In a drill press's belt drive, the middle pulley sits on an arm that swings to tighten two belts. This pin is the arm's pivot. Heights are in mm from the flat seat on the iron head, where the arm rests.
- The head's bore is 15 across, from 0 down to −36. The boss's lower face there is left as cast.
- The arm's eye, in ductile iron, has a 15 bore from 0 to 16. Pin and arm swing together, through 45°.
- Belts pass from 20 upward.
- At the slowest speed, 12 N m on a 109 pulley takes 220 N of belt pull. With the slack strand, each belt pulls with about 300 N. The two pull in nearly opposite directions, 37.5 apart in height.
- The arm mustn't lift out when belts are changed.
- Belt dust; oiled monthly.
- 5,000 a year.

The belts' pulls nearly cancel, but their difference in height tilts the arm with 300 × 37.5 = 11,250 N mm. The pin takes that in bending: 32 × 11,250 / (π × 14.95³) = 34 MPa, little for C45.

One straight pin has two ground diameters. The upper 16 mm measure 15.025 mm and are pressed into the arm's eye, so pin and arm turn as one. Below, it is 14.95 mm and runs in the head with 0.05 mm of play. All 36 mm of the bore guide it, which keeps the pulley upright under the tilting load.

It ends level with the arm's top, 4 mm under the lowest belt. At the lower end a circlip stops the arm from lifting out. Its groove leaves 1 mm to the boss, because that face is rough and its height varies.

The pin is turned from bar, ground on both fits and blackened.

The part in build123d (millimetres):

```python
"""Idler pivot. A circlip under the head's boss keeps it in its bore."""

from build123d import *

PLAY = 0.05  # running fit, off the shaft
IRON_PRESS = 0.025
EDGE = 0.5
CLIP_15 = dict(groove=14.3, slot=1.1, t=1, lug=3.6, b=2.2, hole=1.7, gap=3.6)  # DIN 471
CLIP_LAND = 2.4  # from a circlip's groove to the end of its shaft
PIVOT_D = 15
PIVOT_L = 36
PIVOT_FLOAT = 1
IDLER_ARM_Z = (6, 16)
CUT = Mode.SUBTRACT


def outline(points, plane=Plane.XY):
    """A closed outline; a third number rounds that corner."""
    with BuildSketch(plane) as sketch:
        Polygon(*[p[:2] for p in points], align=None)
        for u, v, r in (p for p in points if len(p) == 3):
            fillet(sketch.vertices().sort_by_distance((u, v, 0))[0], r)
    return sketch.sketch


def turned(points, mode=Mode.ADD):
    """Revolves (radius, z) about z."""
    revolve(outline(points, Plane.XZ), Axis.Z, mode=mode)


def pin(d, zs, edge=EDGE):
    turned([(0, zs[0]), (d / 2 - edge, zs[0]), (d / 2, zs[0] + edge), (d / 2, zs[1] - edge), (d / 2 - edge, zs[1]), (0, zs[1])])


def clip_groove(clip, z):
    """The groove of a shaft circlip, from z up."""
    floor, top = clip["groove"] / 2, z + clip["slot"]
    turned([(floor, z), (2 * floor, z), (2 * floor, top), (floor, top)], CUT)


PIVOT_GROOVE = -PIVOT_L - PIVOT_FLOAT - CLIP_15["slot"]
PIVOT_END = PIVOT_GROOVE - CLIP_LAND

with BuildPart() as pivot:
    pin(PIVOT_D - PLAY, (PIVOT_END, 1))
    pin(PIVOT_D + IRON_PRESS, (0, IDLER_ARM_Z[1]))
    clip_groove(CLIP_15, PIVOT_GROOVE)

result = pivot.part
```
